Each wheel of a small robot has a gearmotor lying half-sunk in a saddle. Design the piece that closes over it. Take x = 0 at the gearbox's output face, with the motor toward −x, and z = 0 at the shaft axis, which is also the saddle's top.

- Gearbox: 12 mm wide, top at z 5, 9 mm long, three plates with open gears between them. It must be held at all three plates, and the gears covered.
- Motor can behind it: same section, 15 mm long. It gets hot, up to 2.2 W at stall, and must not be touched.
- Threaded M2 holes in the saddle at x −13, y ±10.
- Stall torque about the shaft: 0.085 N m.
- A wall stands at x = 0. A post can stand on either side, beyond y ±8.3, between x −2.2 and −8.2.
- Screw heads must stay below z 12.
- 80 a year, indoors.

At stall the gearbox tries to twist out with about 85 N mm / 12 mm = 7 N at its edge. That is light work for a printed bridge on two M2 screws. PETG is chosen over PLA because the can beside it runs hot.

The body is 16 mm wide, which passes the post, and 7 mm high. Its channel is 12.3 mm wide and 5 mm deep, so it meets all three plates when it seats on the saddle, without crushing them. Behind the gearbox the channel widens, over the first 0.5 mm, to stand 0.5 mm clear of the can. The cover reaches to x −17.5 and starts 0.15 mm short of the wall.

Two round ears carry the screws outside the channel. The mouth has a 0.4 mm lead-in.

It is printed solid on its back with the channel upward, so the channel needs no supports. With 0.1 mm layers, the 2 mm roof and the 7 mm height are whole layers.

CAD program (CadQuery, mm):

```python
"""Motor clamp. Closes the cradle round all three plates of the gearbox and covers its open gears. It seats on the saddle and stays clear of the can; x = 0 is the gearbox's face"""

import cadquery as cq

SIDES = (-1, 1)
LEAD_IN = 0.4
WALL = 2
M2_CLEAR = 2.4
BOSS_D = 6.5
MOTOR_W = 12
MOTOR_H = 10
GEARBOX_L = 9
CAN_L = 15
MOTOR_PLAY, CAN_GAP, CLAMP_SCREW_IN, CLAMP_SCREWS = 0.15, 0.5, 13, 20
CLAMP_L, CLAMP_W, CLAMP_H = CLAMP_SCREW_IN + 4.5, MOTOR_W + 2 * WALL, MOTOR_H / 2 + WALL


def motor_room():
    """The channel for a gearmotor whose face lies on x = 0: close round the gearbox, clear of the can."""
    width = MOTOR_W + 2 * MOTOR_PLAY
    return (
        cq.Workplane("YZ")
        .rect(width, MOTOR_H)
        .workplane(offset=-GEARBOX_L)
        .rect(width, MOTOR_H)
        .workplane(offset=-CAN_GAP)
        .rect(width + 2 * CAN_GAP, MOTOR_H + 2 * CAN_GAP)
        .workplane(offset=CAN_GAP - CAN_L)
        .rect(width + 2 * CAN_GAP, MOTOR_H + 2 * CAN_GAP)
        .loft(ruled=True)
    )


ears = [(-CLAMP_SCREW_IN, k * CLAMP_SCREWS / 2) for k in SIDES]
half = MOTOR_W / 2 + MOTOR_PLAY
lead_in = (
    cq.Workplane("YZ")
    .polyline([(-half - LEAD_IN, 0), (half + LEAD_IN, 0), (half, LEAD_IN), (-half, LEAD_IN)])
    .close()
    .extrude(-CLAMP_L)
)
clamp = (
    cq.Workplane("XY", origin=(-CLAMP_L, 0, 0))
    .box(CLAMP_L - MOTOR_PLAY, CLAMP_W, CLAMP_H, centered=(False, True, False))
    .edges("|Z")
    .fillet(1.2)
    .union(cq.Workplane("XY").pushPoints(ears).circle(BOSS_D / 2 - 0.25).extrude(CLAMP_H))
    .faces(">Z")
    .edges()
    .chamfer(LEAD_IN)
    .cut(motor_room())
    .cut(lead_in)
    .cut(cq.Workplane("XY").pushPoints(ears).circle(M2_CLEAR / 2).extrude(CLAMP_H))
)

result = clamp
```
